The shaft in question carries the driving pawl of a hand hoist between the two arms of its lever. Positions are along the shaft, from the hoist's middle plane:

- near arm, -24.5 to -19, 10 mm bore;
- spacer, then a control lever from -4 to 16.9, fixed to the shaft by a 3 mm spring pin at -1;
- pawl, 17 to 31, free to swing, 10 mm bore, loaded with 3.9 kN at 20.5;
- far arm, 31.25 to 36.75, 10 mm bore;
- the handle's flat end, 36.75 to 40.75, 10.4 mm hole, which the shaft must also locate and which presses on it with up to 2.4 kN.

The control lever turns the shaft by 43° in the arms and keeps it in place lengthwise. Nothing limits the far end; at the near end stay within 2 mm of the arm. It works wet and dirty. We need 3,000 a year.

Bending settles the material. Taking the arms' centres as supports, 55.75 mm apart, the pawl's load 13.5 mm from the far one gives 3,900 × 13.5 × 42.25 / 55.75, or about 40 N m. The handle's push, outside the far arm, adds up to 9 N m. On 9.9 mm diameter the two make about 510 MPa. Mild steel would bend, so the shaft is 42CrMo4, hardened.

It is turned from bar, cross drilled and zinc plated. The diameter of 9.9 mm leaves 0.1 mm in the reamed bores, enough to turn freely.

The shaft is plain, with no shoulders or grooves, because the pinned lever already locates it. The 3 mm cross hole is at -1, well away from the highest bending. The length is 68.5 mm: 0.5 mm past the near arm and 2.75 mm past the handle's flat. Both ends have 0.8 mm chamfers to lead it through the row of pieces at assembly.

The model, in OpenSCAD:

```openscad
// Drive shaft.

$fn = 96;

PLAY = 0.5;
FRAME_IN = 25;
SHAFT_BEVEL = 0.8;
DRUM_SHAFT_Y = [-34.5, 43.5];
NEAR_ARM_Y = PLAY - FRAME_IN;
PAWL_SHAFT_D = 9.9;
DRIVE_SHAFT_Y = [NEAR_ARM_Y - 0.5, DRUM_SHAFT_Y[1]];
REVERSE_Y = [2, 9];
REVERSE_HUB_Y = -4;
REVERSE_PIN = 3;
REVERSE_PIN_Y = (REVERSE_HUB_Y + REVERSE_Y[0]) / 2;
d = PAWL_SHAFT_D;
ends = DRIVE_SHAFT_Y;

module bar() {
    rotate_extrude()
        polygon([
            [0, ends[0]],
            [d / 2 - SHAFT_BEVEL, ends[0]],
            [d / 2, ends[0] + SHAFT_BEVEL],
            [d / 2, ends[1] - SHAFT_BEVEL],
            [d / 2 - SHAFT_BEVEL, ends[1]],
            [0, ends[1]]
        ]);
}

module pin() {
    translate([0, 0, REVERSE_PIN_Y])
        rotate([0, 90, 0])
            cylinder(d = REVERSE_PIN, h = 2 * d, center = true);
}

difference() {
    bar();
    pin();
}
```
